Background: the last spur gear of a small greased gear train sits on the end of a worm shaft and turns it. Distances run outward from the face of the shaft's bearing.

- Bearing inner ring: 4 mm bore, 5.6 mm outside. The gear must clamp it.
- Shaft: 4 mm with a flat 0.4 mm deep, from 0 to 2.2 mm; then a run-out groove 2.3 mm across to 3.2 mm, and M3 thread from there to 4.8 mm, for a thin nut up to 1.8 mm high and 5.5 mm across flats.
- A fixed frame face stands at 0.5 mm, and a housing wall at 5.2 mm.
- Mating bronze gear: module 0.3, 72 teeth, 20 degrees, centre 19.8 mm away, teeth from 1.0 to 4.0 mm.
- Torque 105 N mm at peak, in both directions, at up to 2,700 rpm.
- 1,500 pieces a year.

Centre distance and module fix the teeth: 2 x 19.8 / 0.3 - 72 = 60. The open choice is how to fit gear, clamp and nut into 5.2 mm.

A hub 5.6 mm across and 1 mm long presses only on the bearing's inner ring and holds the toothed disc 0.5 mm clear of the frame. The disc is 3 mm wide, to match its mate. A nut on its outer face would end at 5.8 mm, in the wall. So a well 9 mm across and 0.8 mm deep lets the nut sink in, and it ends at 5.0 mm, 0.2 mm from the wall.

The bore is 4.02 mm with a flat, which carries the torque while the nut only clamps.

Stainless 303 cuts cleanly and runs well against bronze. Peak tooth force is 105 / 9 = 12 N, about 30 MPa at the root, so no hardening is needed. The blank is turned, the bore broached, and the teeth hobbed on that bore to run true.

CAD program (build123d, mm):

```python
"""Worm gear. A nut in its well clamps it, and with its hub the bearing's inner ring.

Origin in the toothed disc's inner face, 1 mm outward from the bearing's face; z points outward.
"""

from math import acos, cos, pi, radians, sin, tan
from build123d import *

PRESSURE_ANGLE = 20
BACKLASH = 0.03
SPUR_M = 0.3
SPUR_W = 3
GEAR_TEETH = 60
SMALL_BEARING = (4, 9, 4, 5.6, 7.6)
GEAR_X = 10.8
FLOAT_SHOULDER = (5.4, 5.8)
GEAR_FLAT = 0.4
GEAR_PLAY = 0.02
GEAR_WELL = (9, 0.8)
DOWN = (Align.CENTER, Align.CENTER, Align.MAX)


def gear_outline(module, teeth):
    """Involute teeth, the first on +x."""
    pitch_r, alpha = module * teeth / 2, radians(PRESSURE_ANGLE)
    base_r, root_r, tip_r = pitch_r * cos(alpha), pitch_r - 1.25 * module, pitch_r + module
    start = max(base_r, root_r)

    def half_tooth(r):
        a = acos(min(base_r / r, 1))
        return (pi * module / 2 - BACKLASH) / (2 * pitch_r) + tan(alpha) - alpha - tan(a) + a

    def at(r, a):
        return r * cos(a), r * sin(a)

    radii = [start + (tip_r - start) * f for f in (0, 0.15, 0.4, 0.7, 1)]
    step, foot = 2 * pi / teeth, half_tooth(start)
    with BuildSketch() as outline:
        with BuildLine():
            for a in (k * step for k in range(teeth)):
                for side in (-1, 1):
                    Spline(*[at(r, a + side * half_tooth(r)) for r in radii])
                    if start > root_r:
                        Line(at(root_r, a + side * foot), at(start, a + side * foot))
                ThreePointArc(at(tip_r, a - half_tooth(tip_r)), at(tip_r, a), at(tip_r, a + half_tooth(tip_r)))
                ThreePointArc(at(root_r, a + foot), at(root_r, a + step / 2), at(root_r, a + step - foot))
        make_face()
    return outline.sketch


def flatted(d, flat):
    """A round with a flat on +x."""
    with BuildSketch() as section:
        Circle(d / 2)
        with Locations((d / 2 - flat, 0)):
            Rectangle(d, d, align=(Align.MIN, Align.CENTER), mode=Mode.SUBTRACT)
    return section.sketch


GEAR_HUB_X = FLOAT_SHOULDER[1] + SMALL_BEARING[2]

with BuildPart() as gear:
    extrude(gear_outline(SPUR_M, GEAR_TEETH), amount=SPUR_W, dir=(0, 0, 1))
    Cylinder(SMALL_BEARING[3] / 2, GEAR_X - GEAR_HUB_X, align=DOWN)
    extrude(flatted(SMALL_BEARING[0] + GEAR_PLAY, GEAR_FLAT), amount=SPUR_W, both=True, mode=Mode.SUBTRACT)
    with Locations((0, 0, SPUR_W)):
        Hole(GEAR_WELL[0] / 2, GEAR_WELL[1])

result = gear.part
```
